- The wrist of a palletizing robot hangs on this shaft, which stays fixed in the forearm's nose.
- Datum: middle of the nose, along the shaft. The nose reaches ±37 with a 35.04 bore.
- Spacers fill 37 to 48 on each side, then 33007 tapered rollers (35 bore) sit from 48 to 69.
- Caps with floors at ±73 close both ends.
- A washer closes one end of the stack. Its 34.8 mm pilot enters the bearing by 5 mm, and an M8 x 25 countersunk screw holds it; its outer face lies at 72.
- Worst load: a 17 kN link force, 78 mm to one side of the middle, together with a 19 kN buffer force at the middle, 35° away from it in direction.
- The shaft must come out sideways with only the caps and that washer off. Greased and sealed.
- 300 a year.

The offset force loads one bearing most: 17 x (0.5 + 78 / 117) = 19.8 kN, with 117 mm between the bearings' middles. Half the buffer's force, 9.5 kN at 35°, brings that to 28 kN. It acts 21.5 mm outside the nose, so the shaft sees 28,000 x 21.5 / 4,209 = 143 MPa. C45 is enough. The rollers have their own inner rings, so the shaft needs no hard surface.

One ground diameter of 35 mm runs the whole length, so the shaft slides through bearings, spacers and nose from one side. A head, 39 across and 3 high, holds the near ring and stays 1 mm clear of the cap.

The other end stops 6 mm inside the far bearing's outer face. That leaves 1 mm beyond the washer's pilot, so the screw clamps the whole stack and doesn't bottom on the shaft. The M8 thread is 22 mm deep, and the end is chamfered by 1.5 mm for entry.

CAD program (CadQuery, mm):

```python
"""Wrist shaft."""

import math
import cadquery as cq

EDGE = 0.5
PITCH = {3: 0.5, 4: 0.7, 5: 0.8, 6: 1, 8: 1.25, 10: 1.5, 12: 1.75, 14: 1, 16: 2}
TAP_DRILL = {3: 2.5, 4: 3.3, 5: 4.2, 6: 5, 8: 6.8, 10: 8.5, 12: 10.2, 14: 13, 16: 14}
HUB_BEARING = {"bore": 35, "width": 21}
PIN_LEAD_IN = 1.5
WRIST_CONE = 48
SHAFT_HEAD = (39, 3)
SHAFT_PILOT = 5


def tapped(z, size, thread):
    """The room that a blind tapped hole takes, going up from z on the axis."""
    r = TAP_DRILL[size] / 2
    depth = thread + 2 * PITCH[size]
    wall = [(0, z), (size / 2, z), (size / 2, z + thread), (r, z + thread), (r, z + depth), (0, z + depth + r * math.tan(math.radians(31)))]
    return cq.Workplane("XZ").polyline(wall).close().revolve(360, (0, 0), (0, 1))


SHAFT_HALF = WRIST_CONE + HUB_BEARING["width"]  # head and washer clamp cones, spacers and nose between them
SHAFT_END = SHAFT_PILOT + 1 - SHAFT_HALF

head = (
    cq.Workplane("XY", origin=(0, 0, SHAFT_HALF))
    .circle(SHAFT_HEAD[0] / 2)
    .extrude(SHAFT_HEAD[1])
    .edges("%CIRCLE")
    .chamfer(EDGE)
)

shaft = (
    cq.Workplane("XY", origin=(0, 0, SHAFT_END))
    .circle(HUB_BEARING["bore"] / 2)
    .extrude(SHAFT_HALF - SHAFT_END)
    .faces("<Z")
    .edges()
    .chamfer(PIN_LEAD_IN)
    .union(head)
    .cut(tapped(SHAFT_END, 8, 22))
)

result = shaft
```
